Coiled cables rise through the hollow swing axis of a robot arm and rub on whatever surrounds them. This part guards them, and keeps dust and jacket debris off the bearing outside it.
- It turns with the table, ±170°. The cable coil grows to 60.2 mm across.
- Table: bore 65.3 mm, with a seat 70.4 mm across and 2 mm deep in its top face. A flat plate covers that face afterwards.
- Fixed housing: bore 66 mm, from 23.7 to 45 mm below the table's top. The part must pass right through it without touching.
- Cables enter and leave at both ends and must not be cut there.
- Only cable friction loads it. It runs dry.
- 300 a year.

The coil needs 60.2 mm and the fixed bore leaves 66 mm, so the wall must be thin. I make the bore 62 mm and the outside 65 mm. That leaves 0.9 mm round the coil, a 1.5 mm wall, and a 0.5 mm running gap to the housing.

Acetal slides well against cable jackets without grease and turns cleanly at this wall.

A flange, 70 mm across and 1.9 mm thick, drops into the table's 2 mm seat. The cover plate shuts it in with 0.1 mm of play, so it needs no screws. At 52 mm long the tube ends about 7 mm below the housing's bore. The gap therefore opens downward, and debris falls away from the bearing.

The mouths are rounded, 2 mm at the top and 1 mm at the bottom, where the wall is only 1.5 mm.

The model, in build123d:

```python
"""Cable liner."""

from build123d import *

LINER_BORE, LINER_D, LINER_L, LINER_FLANGE_D, LINER_FLANGE_T, LINER_ROUND = 62, 65, 52, 70, 1.9, (1, 2)


def turned(*profile, mode=Mode.ADD):
    """Revolves (r, z) corners about z."""
    revolve(Plane.XZ * Face(Wire.make_polygon(profile)), axis=Axis.Z, mode=mode)


def ring(inner_d, outer_d, z0, z1, mode=Mode.ADD):
    turned((inner_d / 2, z0), (outer_d / 2, z0), (outer_d / 2, z1), (inner_d / 2, z1), mode=mode)


with BuildPart() as liner:
    ring(LINER_BORE, LINER_D, -LINER_L, 0)
    ring(LINER_BORE, LINER_FLANGE_D, -LINER_FLANGE_T, 0)
    for k, radius in enumerate(LINER_ROUND):
        mouths = liner.edges().filter_by(GeomType.CIRCLE).filter_by(lambda e: abs(e.radius - LINER_BORE / 2) < 0.01).sort_by(Axis.Z)
        fillet(mouths[-k], radius)

result = liner.part
```
